This housing joins a robot's upper arm to its forearm and holds two drives, 800 a year; heights run toward the forearm and depths backward from the elbow axis. It turns between cheeks 110 mm apart, whose seals run on its sides at up to 106 mm across: on one side, 24 mm from the middle, sits the elbow gear unit with its motor adapter (90 mm flange, twelve M4 on 82 mm) with a motor 60 mm square, and on the other a bearing stub (84 mm pilot, eight M3 on 92 mm), while the forearm's gear unit (80 mm flange, eight M4 on 72 mm) sits 124 mm up and 80 mm back, and its 40 mm square motor hangs from 84 mm up, 114 mm back. An air valve (44 by 26 mm, two M3 32 mm apart) sits on the front slope, 87 mm up and 6 mm back, and a hose guide (M5) on the stub's side, 135 mm up and 80 mm back; a buffer on the upper arm ends the elbow's backward swing against the neck, 128 mm up and 129 mm back. Torque peaks at 137 N m on the elbow and 34 N m on the forearm, fitters need access to the belt and plugs, and spray must stay out.

Two bored axes at right angles and a room for motors, belt and wires call for a casting. Sand-cast A356, lying on its side round one core, gives this shape for the price of a pattern. Walls are about 5 mm.

The hub's sides are faced 105 mm apart. That leaves 2.5 mm to each cheek for the seals' lips, which run on a hub 109 mm across. A 12 mm bulkhead carries the elbow unit; 137 N m on its 82 mm circle is 3.3 kN, or 280 N a screw. The motor passes through a 62 mm square opening in it.

A round neck, 94 mm across, holds the forearm's unit with 7 mm of wall round the 80 mm seat. The back is cut off on a plane 30° off upright, so that one cover opens the way to the belt, the second motor and the plugs. Six lugs inside the wall take the cover's screws from the sides.

The model, in CadQuery:

```python
"""Elbow housing."""

import math
import cadquery as cq

ROLL = (-80, 0)  # the axis on which the forearm rolls
DRAFT = 1.2
SLOPE = math.tan(math.radians(DRAFT))
WALL, COVER_WALL = 5, 3.5
STOCK = 2  # on cast faces that are machined
LEAD = 0.5
DOWEL_OUT = 4
SCRIBE = 1  # depth of a V-groove; at each axis two of them meet at zero
PITCH = {3: 0.5, 4: 0.7, 5: 0.8, 6: 1, 8: 1.25, 12: 1, 25: 1.5}
MOTOR_FRAME = 60
# bolts and dowels: (circle, count, m, start)
REDUCER_3_FLANGE, REDUCER_3_BOLTS, REDUCER_3_DOWEL = 90, (82, 12, 4, 0), (82, 1, 4, 105)
REDUCER_4_FLANGE, REDUCER_4_BOLTS, REDUCER_4_DOWEL = 80, (72, 8, 4, 22.5), (72, 1, 4, 0)
BULKHEAD = 12
SEAT_3 = -24
CHEEK_BORE = 92
JOURNAL_PILOT = 84
JOURNAL_FLANGE = 99
JOURNAL_BOLTS = (92, 8, 3, 0)
PAD = 20
ELBOW_SIDE = [(0, 0, 60), (-56, 84, 28), (-112, 84, 28), (-95, 22, 45), (-62, -20, 54)]
ELBOW_HALF, ELBOW_EDGE, ELBOW_HUB, ELBOW_FACE = 52, 18, 110, 52.5
BACK_ANGLE, BACK_FACE, BACK_LUGS = 30, 62, (82, 25, -20)  # the cover's joint face, and its screws along it
NECK, NECK_END, SEAT_4 = 94, 149, 124
ELBOW_MARK = 20  # the elbow's zero marks lie this far above its axis
ANVIL = (-129, 128)  # the boss on the neck that meets the upper arm's buffer, at the bottom of the gap between the cheeks
ELBOW_GUIDE, GUIDE_FACE = (ROLL[0], 135), 53  # the hose guide on the neck's near side, clear of the cheek
ELBOW_EARTHS = [(-70, 27), (-70, -27)]
MOTOR_4_FACE = 84
POSTS_4, POST_4_AT = [(-100, -26), (-100, 26)], -71.5
VALVE_ANGLE, VALVE_FACE, VALVE_AT, VALVE = 41, 62, 62, (44, 26)
VALVE_STEM = 12
PLATE = 4  # motor plates
TUBE = 92
BRACKET_HOLES = 10
TALL_BRACKET = 18


def polar(radius, angle, centre=(0, 0)):
    return centre[0] + radius * math.cos(math.radians(angle)), centre[1] + radius * math.sin(math.radians(angle))


def ring(bolts, centre=(0, 0)):
    circle, count, _, start = bolts
    return [polar(circle / 2, start + k * 360 / count, centre) for k in range(count)]


def corners(wide, high, centre=(0, 0)):
    return [(centre[0] + a * wide / 2, centre[1] + b * high / 2) for a, b in ((-1, -1), (1, -1), (1, 1), (-1, 1))]


def oblong(wide, high, radius, centre=(0, 0)):
    return [(*at, radius) for at in corners(wide - 2 * radius, high - 2 * radius, centre)]


def band(circles, inset=0.0):
    """The wire of a band laid anticlockwise round circles (u, v, radius)."""
    rounds = [((u, v), r - inset) for u, v, r in circles]
    pairs = list(zip(rounds, rounds[1:] + rounds[:1]))
    normals = [
        math.degrees(math.atan2(b[1] - a[1], b[0] - a[0]) + math.asin((ra - rb) / math.dist(a, b))) - 90
        for (a, ra), (b, rb) in pairs
    ]
    edges = []
    for k, ((a, ra), (b, rb)) in enumerate(pairs):
        come, go = normals[k - 1], normals[k]
        turn = (go - come) % 360
        start, middle, end = [cq.Vector(*polar(ra, come + t, a)) for t in (0, turn / 2, turn)]
        edges.append(cq.Edge.makeThreePointArc(start, middle, end))
        edges.append(cq.Edge.makeLine(end, cq.Vector(*polar(rb, go, b))))
    return cq.Wire.assembleEdges(edges)


class Side:
    """A flat place on a piece: a plane, and the way (1 or -1 along its normal) that it looks."""

    def __init__(self, plane, way):
        self.plane, self.way = plane, way

    def lifted(self, height):
        origin = self.plane.origin + self.plane.zDir * (self.way * height)
        return Side(cq.Plane(origin, self.plane.xDir, self.plane.zDir), self.way)

    def at(self, point=(0, 0)):
        flip = cq.Location(cq.Vector(0, 0, 0), cq.Vector(1, 0, 0), 90 - 90 * self.way)
        return cq.Location(self.plane) * cq.Location(cq.Vector(*point)) * flip

    def workplane(self, point=(0, 0)):
        return cq.Workplane(cq.Plane(self.at(point)))

    def xz(self, point):
        """Where a point on this side lies in X and Z."""
        x, _, z = self.at(point).toTuple()[0]
        return x, z


def top(z):
    return Side(cq.Plane.named("XY", (0, 0, z)), 1)


def under(z):
    return Side(cq.Plane.named("XY", (0, 0, z)), -1)


def far(y):
    return Side(cq.Plane.named("XZ", (0, y, 0)), 1)


def near(y):
    return Side(cq.Plane.named("XZ", (0, y, 0)), -1)


def rear(x):
    return Side(cq.Plane.named("YZ", (x, 0, 0)), -1)


def both(y):
    return near(y), far(-y)


def leaning(angle, distance):
    """A side whose normal leans from Z toward X by the angle."""
    s, c = math.sin(math.radians(angle)), math.cos(math.radians(angle))
    return Side(cq.Plane((s * distance, 0, c * distance), (c, 0, -s), (s, 0, c)), 1)


def slab(circles, side, height, inset=0.0, slope=SLOPE):
    """An outline raised from a side, with draft."""
    wires = [band(circles, inset + abs(h) * slope).moved(cq.Location(side.lifted(h).plane)) for h in (0, height)]
    return cq.Workplane(obj=cq.Solid.makeLoft(wires, True))


def dome(circles, side, height, edge, full, inset=0.0, steps=12):
    """An outline raised from a side and rounded in by `edge`; full: 2 is elliptic, 4 nearly square."""
    turns = [math.radians(k * 0.445) for k in range(201)]
    rises = [height * math.sin(t) ** (2 / full) for t in turns]
    flank = cq.Wire.makePolygon(
        [cq.Vector(h, inset + h * SLOPE + edge * (1 - math.cos(t) ** (2 / full)), 0) for h, t in zip(rises, turns)]
    )
    rows = [flank.positionAt(k / steps) for k in range(steps + 1)]
    wires = [band(circles, row.y).moved(cq.Location(side.lifted(row.x).plane)) for row in rows]
    return cq.Workplane(obj=cq.Solid.makeLoft(wires))


def pillow(circles, half, edge, full, inset=0.0):
    """Two domes that meet on the parting plane."""
    return dome(circles, near(0), half, edge, full, inset).union(dome(circles, far(0), half, edge, full, inset))


def boss(side, point, across, height):
    """A round boss with draft."""
    return side.workplane(point).circle(across / 2).extrude(height, taper=DRAFT)


def rod(side, point, across, height):
    return side.workplane(point).circle(across / 2).extrude(height)


def block(side, point, wide, high, height):
    return side.lifted(height / 2).workplane(point).box(wide, high, height)


def raised(outline, side, height, islands=()):
    place = cq.Location(side.plane)
    inner = [wire.moved(place) for wire in islands]
    return cq.Workplane(obj=cq.Solid.extrudeLinear(outline.moved(place), inner, side.plane.zDir * (side.way * height)))


def spun(points):
    """A solid of revolution about Z through (diameter, z) points."""
    return cq.Workplane("XZ").polyline([(d / 2, z) for d, z in points]).close().revolve(360, (0, 0, 0), (0, 1, 0)).val()


def lying_core(side, point, steps):
    """A round core or boss whose axis lies in the parting plane y = 0: (diameter, height) steps, with draft on both ends."""
    (first, low), (last, high), half = steps[0], steps[-1], max(steps)[0] / 2 + 1
    at, axis = side.at(point), side.plane.zDir * side.way
    ridge = [(-half, low), (0, low - half * SLOPE), (half, low), (half, high), (0, high + half * SLOPE), (-half, high)]
    across = cq.Vector(0, 1, 0).cross(axis)
    wedge = (
        cq.Workplane(cq.Plane(at.toTuple()[0], (0, 1, 0), across))
        .workplane(offset=-half)
        .polyline(ridge)
        .close()
        .extrude(2 * half)
    )
    core = spun([(0, low - 2), (first, low - 2), *steps[1:-1], (last, high + 2), (0, high + 2)])
    return cq.Workplane(obj=core.moved(at)).intersect(wedge)


def tools(side, points, profile):
    """A turned tool at each of the points on a side."""
    tool = spun(profile)
    return cq.Workplane().newObject([tool.moved(side.at(point)) for point in points])


def bore(side, point, d, depth):
    """A fitted bore that rises from its seat to a lead-in."""
    return tools(side, [point], [(0, 0), (d, 0), (d, depth - LEAD), (d + 2 * LEAD, depth), (0, depth)])


def sunk(side, points, d, depth):
    return tools(side, points, [(0, 0), (d, 0), (d, depth), (0, depth)])


def drilled(side, points, d, depth):
    return tools(side, points, [(0, 0), (d, 0), (d, -depth), (0, -depth)])


def blind(side, points, d, depth, drill, deep):
    """Blind holes, with the deeper drill before the tap or reamer."""
    tip = -deep - drill / 2 * math.tan(math.radians(20))
    return tools(side, points, [(0, 0), (d, 0), (d, -depth), (drill, -depth), (drill, -deep), (0, tip)])


def tapped(side, points, m, depth):
    return blind(side, points, m, depth, round(m - PITCH[m], 1), depth + 3 * PITCH[m])


def dowel_hole(side, dowel, centre=(0, 0)):
    """A slip fit for the dowel of the mating part."""
    d, depth = dowel[2], DOWEL_OUT + 1
    return blind(side, ring(dowel, centre), d, depth, round(d - 0.2, 1), depth + 1)


def zero_mark(side, start, end):
    return slab([(*point, 2 * SCRIBE + 0.02) for point in (start, end)], side.lifted(SCRIBE), -2 * SCRIBE, slope=1)


BACK = leaning(-90 - BACK_ANGLE, BACK_FACE)
VALVE_SIDE = leaning(VALVE_ANGLE, VALVE_FACE)
BACK_SCREWS = [BACK.lifted(8).xz((t, 0)) for t in BACK_LUGS]
LUG_FACE, BACK_LUG = ELBOW_HALF - COVER_WALL - 1.5, (14, 8, 13)


def along_back(start, end):
    """Seen from the side, a strip between two heights over the elbow cover's joint face."""
    places = ((-62, start + 3), (172, start + 3), (172, end - 3), (-62, end - 3))
    return [(*BACK.lifted(h).xz((t, 0)), 3) for t, h in places]


def elbow_outside():
    body = pillow(ELBOW_SIDE, ELBOW_HALF, ELBOW_EDGE, 3.5)
    body = body.cut(block(BACK.lifted(20), (50, 0), 300, 200, 80))
    for side in both(30):
        body = body.union(boss(side, (0, 0), ELBOW_HUB, ELBOW_FACE + STOCK - 30))
    body = (
        body.union(lying_core(top(0), ROLL, [(NECK, 80), (NECK, NECK_END + STOCK)]))
        .union(lying_core(rear(ANVIL[0]), (0, ANVIL[1]), [(PAD + 2, -5), (PAD - 2, 0)]))
        .union(boss(near(NECK / 2 - 2), ELBOW_GUIDE, 14, GUIDE_FACE + STOCK + 2 - NECK / 2))
    )
    pad = [(*VALVE_SIDE.lifted(h).xz((t - VALVE_AT, 0)), 3) for t, h in ((-21, -8), (21, -8), (21, -1), (-21, -1))]
    for side in both(0):
        body = body.union(slab(pad, side, VALVE[1] / 2 + 2))
    return body


def elbow_cores():
    room = pillow(ELBOW_SIDE, ELBOW_HALF - WALL - 0.5, ELBOW_EDGE - 3, 3.5, WALL)
    room = room.cut(rod(far(SEAT_3 + BULKHEAD), (0, 0), ELBOW_HUB + 4, 50))
    for point, across in (*[(p, 14) for p in POSTS_4 + ELBOW_EARTHS], ((POST_4_AT + TALL_BRACKET + 3, 0), 20)):
        room = room.cut(rod(top(MOTOR_4_FACE + PLATE - STOCK), point, across, 30))
    room = room.cut(block(VALVE_SIDE.lifted(-12), (-VALVE_AT, 0), VALVE[0], VALVE_STEM + 10 + 6 - 6, 12))
    room = room.cut(rod(near(ELBOW_FACE - 8), (0, 0), JOURNAL_FLANGE + 2, 8))
    for side in both(0):
        room = room.union(slab(along_back(1, 34), side, ELBOW_HALF + 12))
    for t in BACK_LUGS:
        for s in (-1, 1):
            at = (t, s * (LUG_FACE - BACK_LUG[1] / 2 + 0.75))
            room = room.cut(block(BACK.lifted(-10), at, BACK_LUG[0] + 3, BACK_LUG[1] + 4.5, BACK_LUG[2] + 10))
    steps = [(44, 92), (44, 112), (56, 116), (56, SEAT_4 + STOCK), (76, SEAT_4 + STOCK), (76, NECK_END + 20)]
    return (
        room.union(rod(far(0), (0, 0), MOTOR_FRAME - STOCK, 40))
        .union(boss(far(SEAT_3 - STOCK), (0, 0), REDUCER_3_FLANGE - 2 * STOCK, 45))
        .union(boss(near(25), (0, 0), CHEEK_BORE - 13, 50))
        .union(lying_core(top(0), ROLL, steps))
    )


VALVE_HOLES = [(s * 16 - VALVE_AT, 0) for s in (-1, 1)]
BACK_LUG_TOPS = [band(oblong(*BACK_LUG[:2], 1, (t, s * (LUG_FACE - BACK_LUG[1] / 2)))) for t in BACK_LUGS for s in (-1, 1)]

part = elbow_outside().cut(elbow_cores())

# joint face of the cover
part = part.cut(raised(band(oblong(234, 140, 11, (55, 0))), BACK, BACK_LUG[2] + 1, BACK_LUG_TOPS))

# sides of the hub
for side in both(ELBOW_FACE):
    part = part.cut(rod(side, (0, 0), ELBOW_HUB + 2, STOCK))

# journal
part = part.cut(bore(near(ELBOW_FACE - 14), (0, 0), JOURNAL_PILOT, 14))
part = part.cut(drilled(near(ELBOW_FACE), ring(JOURNAL_BOLTS), 3, 8.5))

# seat of reducer 3, and the way in for motor 3
way_in = band(oblong(MOTOR_FRAME + 2, MOTOR_FRAME + 2, 8.5))
part = (
    part.cut(bore(far(SEAT_3), (0, 0), REDUCER_3_FLANGE, ELBOW_FACE + SEAT_3))
    .cut(raised(way_in, far(SEAT_3 + BULKHEAD + 1), BULKHEAD + 1))
    .cut(drilled(far(SEAT_3), ring(REDUCER_3_BOLTS), 4, BULKHEAD + 0.5))
    .cut(dowel_hole(far(SEAT_3), REDUCER_3_DOWEL))
    .cut(zero_mark(far(-ELBOW_HALF), (-64, ELBOW_MARK), (-76, ELBOW_MARK)))
)

# end of the neck, and the seat of reducer 4
part = (
    part.cut(rod(top(NECK_END), ROLL, NECK + 2, STOCK + 1.5))
    .cut(bore(top(SEAT_4), ROLL, REDUCER_4_FLANGE, NECK_END - SEAT_4))
    .cut(tapped(top(SEAT_4), ring(REDUCER_4_BOLTS, ROLL), 4, 10))
    .cut(dowel_hole(top(SEAT_4), REDUCER_4_DOWEL, ROLL))
    .cut(zero_mark(top(NECK_END), (ROLL[0], 0.5 - TUBE / 2), (ROLL[0], -1 - NECK / 2)))
)

# seats of the motor plate, the earth rings and the cable post
plate_side = under(MOTOR_4_FACE + PLATE)
post_holes = [(POST_4_AT + TALL_BRACKET, s * BRACKET_HOLES / 2) for s in (-1, 1)]
part = (
    part.cut(sunk(plate_side, POSTS_4 + ELBOW_EARTHS, 16, STOCK + 1))
    .cut(sunk(plate_side, [(POST_4_AT + TALL_BRACKET + 3, 0)], 22, STOCK + 1))
    .cut(tapped(plate_side, POSTS_4 + ELBOW_EARTHS, 4, 9))
    .cut(tapped(plate_side, post_holes, 3, 6))
)

# cover
for side in both(LUG_FACE):
    part = part.cut(drilled(side, BACK_SCREWS, 4, BACK_LUG[1]))

# hose guide
part = part.cut(sunk(near(GUIDE_FACE), [ELBOW_GUIDE], 16, STOCK))
part = part.cut(tapped(near(GUIDE_FACE), [ELBOW_GUIDE], 5, 8.3))

# valve and its air line
valve_seat = band(oblong(VALVE[0] + 10, VALVE[1] + 20, 8.5, (-VALVE_AT, 0)))
part = (
    part.cut(raised(valve_seat, VALVE_SIDE, STOCK + 1))
    .cut(tapped(VALVE_SIDE, VALVE_HOLES, 3, 7))
    .cut(drilled(VALVE_SIDE, [(-VALVE_AT, 0)], VALVE_STEM + 1, 13))
)

result = part
```
